The back plate of a worn lifting aid has to tilt and turn freely on the post behind it. We need the ball that it hangs on.

Take the ball's centre as datum, with the post's face 13 mm behind it. The post is a slotted section: the slot is 6 mm wide, with lips 2 mm thick, and an M4 slot nut sits behind them. The wearer's helper loosens the joint with a key from the front, through a 5 mm hole in the socket, to set the height.

The socket is a 16 mm sphere in two halves. The rear half is 4.5 mm thick and 38 mm wide, has a 14 mm mouth, and must go on from the post side before the ball is fixed. It tilts 10° every way and turns 30°.

Shoulder straps pull the plate away from the post with up to 240 N, 18° off square to the post's face, toward its top. Sweat and rain get in. 300 a year.

Rain, sweat and a sliding surface ask for stainless steel, and the shape is round about one axis, so it is turned from 303 and polished.

The ball is 15.9 mm, for 0.1 mm of play in the socket. An 8 mm neck joins it to an 11 mm foot. The foot bears 2.5 mm on each side of the 6 mm slot, and still passes through the 14 mm mouth when the rear socket half is put on.

One M4 cap screw holds the ball. Its head sits in a 7.5 mm counterbore whose floor lies 0.5 mm past the centre, and the front of the ball is cut flat 6 mm from the centre, so a key enters straight.

Round the screw hole the neck keeps 34 mm² and a section modulus of 45 mm³. Of the pull, 240 cos 18° = 228 N is straight and makes at most 7 MPa there. The other 240 sin 18° = 74 N acts across the neck, 11 mm from the foot, and makes 74 × 11 / 45 = 18 MPa. Together that is 25 MPa, far below the 190 MPa or so at which 303 yields. At 10° the socket's edge comes back to 4.5 cos 10° + 19 sin 10° = 7.7 mm, well short of the post at 13 mm.

The model, in FreeCAD:

```python
"""Pivot ball."""

import FreeCAD as App
import Part
from FreeCAD import Vector

clear = {3: 3.4, 4: 4.5, 5: 5.5, 6: 6.6}
ball_d = 16
ball_play = 0.1
ball_neck = 8
ball_out = 13

ball_r = (ball_d - ball_play) / 2
ball_flat = 6
ball_foot = (11, 2)
ball_counterbore = (7.5, 0.5)  # diameter; its floor lies this far past the centre

# neck and foot, with a fillet where they meet
foot_z = ball_out - ball_foot[1]
neck = Part.makeCylinder(ball_neck / 2, foot_z)
foot = Part.makeCylinder(ball_foot[0] / 2, ball_foot[1], Vector(0, 0, foot_z))
stem = neck.fuse(foot).removeSplitter()
corner = [
    e for e in stem.Edges
    if isinstance(e.Curve, Part.Circle)
    and abs(e.Curve.Radius - ball_neck / 2) < 1e-6
    and abs(e.CenterOfMass.z - foot_z) < 1e-6
]
stem = stem.makeFillet(1, corner)

ball = Part.makeSphere(ball_r).fuse(stem)

# flat underside
ball = ball.cut(Part.makeBox(2 * ball_d, 2 * ball_d, ball_d, Vector(-ball_d, -ball_d, -ball_flat - ball_d)))

# screw hole and counterbore
ball = ball.cut(Part.makeCylinder(clear[4] / 2, ball_d + 2 * ball_out, Vector(0, 0, -ball_d)))
ball = ball.cut(Part.makeCylinder(ball_counterbore[0] / 2, ball_d, Vector(0, 0, ball_counterbore[1] - ball_d)))

result = ball.removeSplitter()
Part.show(result)
```
